This sheet closes the left front of a 1U server and holds up 30 N of its floor. Datum: centreline, front face (y rearward), underside. Behind it stand RJ45 jacks, 16 x 13 mm, at x = -173.5, -152.3, -131.1 (z = 12.5); USB, 13.2 x 5.8, at -112, -86 (z = 9.5); D shells, 17.8 x 9, at -59, -23.2 (z = 11.3), posts 25 apart; 4.5 mm buttons at -203.5, -194.5 (z = 10); 3 mm lamps at -186.7 (z = 9, 14). A 26 x 1.5 mm tag slides over the floor (z = 1) at x = -152. Two PCIe brackets at z = 28.5 lie behind, tabs at x = -209.5 and -84.7, screwed at y = -4.1, z = 19.3; they must lift out upward. M3 screws, countersunk, with small heads of 4.6 mm: wall x = -212, z = 10; floor x = -173.5, -131, -72, -11.5, y = 7; right-hand panel, behind from x = -7.3, at x = 4, 34, y = 10. A brace lies on top, underside z = 42.5, with a lip before the front face (y = -1 to 0) down to z = 38.8; it comes off before the brackets are lifted. Yearly: 2,000.

The port positions are given, so the work lies in keeping a heavily pierced sheet stiff. It is 1 mm galvanised steel, turret-punched and bent. The turret also forms the tapped collars and countersinks.

Jack and USB openings leave 0.4 mm a side. Each card window has a 3 mm slit that runs out at the top edge, so a bracket's tab can rise through it. The sheet for the tab's screw is bent forward out of the window and carries a tapped collar.

Four 9 mm wide feet are bent back onto the floor and tapped, so screws from below hang the floor on the panel. Above z = 34.5 a strip continues to x = 41 and laps the right-hand panel. Its top is bent back as a flange, and two countersunk screws through it join the panels into one beam.

Spare areas are punched with vents.

CAD program (CadQuery, mm):

```python
"""Port panel."""

import math
import cadquery as cq

T = 1  # sheet, and its inside bend radius
WIDTH = 438
HEIGHT = 43.5
HALF = WIDTH / 2
VENT, VENT_PITCH = 4.4, 5.5
VENT_ROWS = [4.3 + 5.4 * k for k in range(7)]
PANEL_H = 40.2
SEAM_X = -5.5
CLEAR = 3.4
RIVET_D = 3.2
SINK_D, COLLAR_H = 4.6, 1  # countersinks, tapped collars
PANEL_SCREW = (-212, 10)
SEAM_TIES = [(x, 10) for x in (4, 34)]  # two screws under the brace join both panels into one beam
PORT_FEET = [(x, 7) for x in (-173.5, -131, -72, -11.5)]
FOOT_W = 9
TAG_X = -152
TAG_W = 26
BOARD_Z = 4
BOARD_T = 2
TOP = BOARD_Z + BOARD_T
JACK_X, USB_X, SERIAL_X, BUTTON_X, LAMP_X = [-173.5, -152.3, -131.1], [-112, -86], [-59, -23.2], [-203.5, -194.5], -186.7
USB_Z, SERIAL_Z, BUTTON_Z, LAMP_Z, POST_PITCH = 9.5, 11.3, 10, [9, 14], 25  # DE-9: jack posts 25 apart
RISER_X = [-100, -16]
EDGE_X = [x - 4.5 for x in RISER_X]  # the finger edge of a seated card
BRACKET_W = 18.42
BRACKET_Z = 28.5
FULL = 120
LOW = 79.2
TIP_PAST = 15
TAB_NOTCH = 5.08
TAB_X = [EDGE_X[0] + TIP_PAST - FULL, EDGE_X[1] + TIP_PAST - LOW]
SHELF_Y, SHELF_Z, SHELF_W = T - TAB_NOTCH, BRACKET_Z - BRACKET_W / 2, 6  # y and z of a tab's screw, width of its shelf
WINDOW_H = 12


def bent(plane, start, end, a, corner, b):
    """A sheet with one square bend, by the corners of its middle line, extruded from start to end."""
    a, corner, b = cq.Vector(*a), cq.Vector(*corner), cq.Vector(*b)
    len_a, len_b = (a - corner).Length, (b - corner).Length
    dir_a, dir_b = (a - corner).normalized(), (b - corner).normalized()

    def spot(u, v):
        return (corner + dir_a * u + dir_b * v).toTuple()[:2]

    h, r = T / 2, 1.5 * T
    outer = r - 2 * T * math.sqrt(0.5)
    inner = r - T * math.sqrt(0.5)
    return (
        cq.Workplane(plane)
        .workplane(offset=start)
        .moveTo(*spot(len_a, -h))
        .lineTo(*spot(r, -h))
        .threePointArc(spot(outer, outer), spot(-h, r))
        .lineTo(*spot(-h, len_b))
        .lineTo(*spot(h, len_b))
        .lineTo(*spot(h, r))
        .threePointArc(spot(inner, inner), spot(r, h))
        .lineTo(*spot(len_a, h))
        .close()
        .extrude(end - start)
    )


def collars(body, plane, points):
    """Extruded holes, tapped M3, on the face that they rise from."""
    body = body.union(cq.Workplane(plane).pushPoints(points).circle((3 + T) / 2).extrude(COLLAR_H))
    return body.cut(cq.Workplane(plane).pushPoints(points).circle(1.5).extrude(T + COLLAR_H, both=True))


def columns(first, count, rows):
    return [(first + VENT_PITCH * k, z) for k in range(count) for z in rows]


def card_window(body, x, end_x):
    """A card's window, with room for its shelf and a slit for its bracket's tab. The slit is open upward, so that the bracket lifts out."""
    bottom, top = BRACKET_Z - WINDOW_H / 2, BRACKET_Z + WINDOW_H / 2
    shelf_bottom = SHELF_Z - SHELF_W / 2 - 1.5
    outline = [
        (x - 3.5, bottom),
        (x - 1.75, bottom),
        (x - 1.75, shelf_bottom),
        (x + 8.25, shelf_bottom),
        (x + 8.25, bottom),
        (end_x, bottom),
        (end_x, top),
        (x + 2.5, top),
        (x + 2.5, PANEL_H),
        (x - 0.5, PANEL_H),
        (x - 0.5, top),
        (x - 3.5, top),
    ]
    return body.cut(cq.Workplane("XZ").polyline(outline).close().extrude(-T))


def card_shelf(body, tab_x):
    """The flange, bent out of the window, to which the tab is screwed."""
    x = tab_x - T / 2
    end_y = SHELF_Y - SHELF_W / 2
    bottom = SHELF_Z - SHELF_W / 2
    body = body.union(
        bent("XY", BRACKET_Z - 4.5, BRACKET_Z + 4.5, (x - 4, T / 2), (x, T / 2), (x, end_y))
    )
    body = body.union(
        cq.Workplane("XY", origin=(x - T / 2, end_y, bottom))
        .box(T, SHELF_W, BRACKET_Z - bottom, centered=False)
    )
    face = cq.Plane(origin=(tab_x - T, SHELF_Y, SHELF_Z), xDir=(0, 1, 0), normal=(-1, 0, 0))
    return collars(body, face, [(0, 0)])


# the sheet, which laps the right-hand panel
panel = (
    cq.Workplane("XZ")
    .polyline([
        (-HALF, 0),
        (SEAM_X, 0),
        (SEAM_X, BRACKET_Z + WINDOW_H / 2),
        (SEAM_TIES[1][0] + 7, BRACKET_Z + WINDOW_H / 2),
        (SEAM_TIES[1][0] + 7, PANEL_H),
        (-HALF, PANEL_H),
    ])
    .close()
    .extrude(-T)
)
panel = card_window(panel, TAB_X[0], -110)
panel = card_window(panel, TAB_X[1], -21)

# ports, buttons and lamps
serial_ports = (
    cq.Workplane("XZ")
    .pushPoints([(x, SERIAL_Z) for x in SERIAL_X])
    .rect(18.8, 10)
    .extrude(-T)
    .edges("|Y")
    .fillet(2.5)
)
panel = panel.cut(serial_ports)
posts = [(x + s * POST_PITCH / 2, SERIAL_Z) for x in SERIAL_X for s in (-1, 1)]
for points, d in [
    (posts, CLEAR),
    ([(x, BUTTON_Z) for x in BUTTON_X], 5.5),
    ([(LAMP_X, z) for z in LAMP_Z], 3.8),
]:
    panel = panel.cut(cq.Workplane("XZ").pushPoints(points).circle(d / 2).extrude(-T))

vents = columns(-105.5, 3, VENT_ROWS[4:]) + columns(-101.7, 2, VENT_ROWS[:3]) + columns(-16.5, 2, VENT_ROWS[3:])
slits = columns(-72, 9, [19.3]) + columns(-197.5, 3, [19.3]) + columns(-119, 2, [19.3])
for points, w, h in [
    ([(x, TOP + 6.5) for x in JACK_X], 16.8, 13.8),
    ([(x, USB_Z) for x in USB_X], 14, 6.6),
    ([(TAG_X, 1.4)], TAG_W + 0.6, 2.8),
    (vents, VENT, VENT),
    (slits, VENT, 2),
    (columns(-216, 1, VENT_ROWS[4:]), 2, VENT),
    ([(x, 2) for x, _ in PORT_FEET], FOOT_W + 3, 4),
]:
    panel = panel.cut(cq.Workplane("XZ").pushPoints(points).rect(w, h).extrude(-T))

for tab_x in TAB_X:
    panel = card_shelf(panel, tab_x)

# Under the brace, this panel's flange lies on the right-hand panel's
flange_z = HEIGHT - 1.5 * T
panel = panel.union(
    bent(
        "YZ", SEAM_TIES[0][0] - 7, SEAM_TIES[1][0] + 7,
        (T / 2, PANEL_H - 2), (T / 2, flange_z), (15, flange_z),
    )
)

# Screwed to the floor from below
for x, screw_y in PORT_FEET:
    panel = panel.union(
        bent(
            "YZ", x - FOOT_W / 2, x + FOOT_W / 2,
            (T / 2, 5), (T / 2, 1.5 * T), (screw_y + 4, 1.5 * T),
        )
    )
panel = collars(panel, cq.Plane.XY(origin=(0, 0, 2 * T)), PORT_FEET)

# countersinks
panel = (
    panel.copyWorkplane(cq.Workplane("XZ"))
    .pushPoints([PANEL_SCREW])
    .cskHole(RIVET_D, SINK_D, 90, depth=T)
)
panel = (
    panel.copyWorkplane(cq.Workplane("XY", origin=(0, 0, HEIGHT - T)))
    .pushPoints(SEAM_TIES)
    .cskHole(RIVET_D, SINK_D, 90, depth=T)
)

result = panel
```
